- Holds the rear of a slide-in roller unit down and sideways; one on each side wall of the machine.
- Datum: the wall's inner face and the edge of the unit's side plate under the keeper. This edge is a step at the plate's rear; 3 mm in front of the keeper the plate rises 12 mm higher.
- The side plate is 18 mm thick, its faces 17.5 and 35.5 mm from the wall. It slides in from the front, with a bevelled rear corner. It is acetal, and its edge lies 110 mm above its seat. Acetal bars hold the unit's two side plates 185 mm apart.
- The wall is 3 mm thick, with 4.5 mm holes 5 and 13.5 mm above the plate's edge.
- At the left wall a drive gear turns under the keeper, 2 to 12 mm from the wall. Its teeth reach up to 0.4 mm below the plate's edge.
- At the right wall a pinion on the wall meshes from above with a gear of the unit, with 0.37 mm between tips and roots. The gear's shaft lies 76 mm above the plate's seat, two thirds of the way from the plate's front screw to the keeper.
- Running, the drive presses the unit down. Turned backwards against a jam, it can lift one plate with 320 N.
- The unit is taken out and washed daily; no tools, no grease.
- 1,600 a year.

The plate must find its place by sliding, so the keeper is a downward-open groove: 18.9 mm wide, 3.6 mm deep, with 0.6 mm above the plate. A gap of 0.15 mm would hold the gears closer in mesh, but is too tight for a plate warm from the wash: from 20 to 60 °C its 110 mm of acetal grow by 0.48 mm, and it would jam by 0.33 mm. The 0.6 mm leave a warm plate 0.12 mm, so the gap is set with a feeler, over a cold plate, as the screws are tightened. The drive gear stands beside the unit, so its teeth still mesh with that lift. The pinion at the right wall stands above its gear, which the lift raises by two thirds of 0.6 mm, or 0.4 mm: with the pinion where it stands, the tips then touch the roots. Its designer is therefore asked to set the pinion and its motor, with their holes in the wall, 0.3 mm higher, which leaves about 0.27 mm.

Sideways a warm unit grows too: its 221 mm of acetal, bars and both plates, by 0.97 mm. With 0.3 mm on the wall's side of each plate the two grooves would leave 0.6 mm, and the unit would jam. Each groove therefore has 0.6 mm there, beside a lip of 2.4 mm; together they leave 1.2 mm. The 0.3 mm on each plate's other side still keeps a cold unit from shifting further than that.

The profile is constant, so it is laser-cut from 15 mm 304 plate and needs only two M4 threads in its edge. Its roof slopes down from 18 mm high near the wall to 7 mm at the free end, following the falling moment. Next to the wall its underside lies 1 mm above the plate's edge, and clears the drive gear by 1.4 mm.

With 320 N at the plate's middle, 26.5 mm from the wall, the moment is 8.5 N m. The keeper then pivots on its upper edge, and the lower screw takes about 0.6 kN. An M4 x 8 screw through the 3 mm wall has 5 mm of thread, which carries that. The section is the same from both ends, so one piece serves both walls.

CAD program (CadQuery, mm):

```python
"""Unit keeper. Its groove holds a side plate of the roller unit down and sideways.

Drawn for the right wall. x is counted from the machine's middle, with the wall's inner face at x = 128; the side plate's
edge lies at z = 292, and y = 0 is the middle of the keeper.
"""

import cadquery as cq

RICE_X = 92.5  # the side plate's inner face
FRAME_X = 128
CHEEK_T = 18
KEEPER_T, KEEPER_Z = 15, 292  # the side plates slide under the keepers
KEEPER_SCREWS = [(0, KEEPER_Z + z) for z in (5, 13.5)]

# 0.6 above the plate and on its wall side: warm from the wash, the acetal grows by 0.5 each way
inner, outer = RICE_X - 0.3, RICE_X + CHEEK_T + 0.6
section = [
    (inner - 3, -3),
    (inner, -3),
    (inner, 0.6),
    (outer, 0.6),
    (outer, -3),
    (outer + 2.4, -3),
    (outer + 4.7, 1),
    (FRAME_X, 1),
    (FRAME_X, 18),
    (outer, 18),
    (inner - 3, 7),
]
keeper = (
    cq.Workplane("XZ", origin=(0, 0, KEEPER_Z))
    .polyline(section)
    .close()
    .extrude(KEEPER_T / 2, both=True)
    .edges(
        cq.selectors.NearestToPointSelector((outer, 0, KEEPER_Z + 18))
        + cq.selectors.NearestToPointSelector((inner - 3, 0, KEEPER_Z + 7))
    )
    .fillet(3)
)
screw_holes = (
    cq.Workplane("YZ", origin=(FRAME_X, 0, 0))
    .pushPoints(KEEPER_SCREWS)
    .circle(4 / 2)
    .extrude(-7)
)

result = keeper.cut(screw_holes)
```
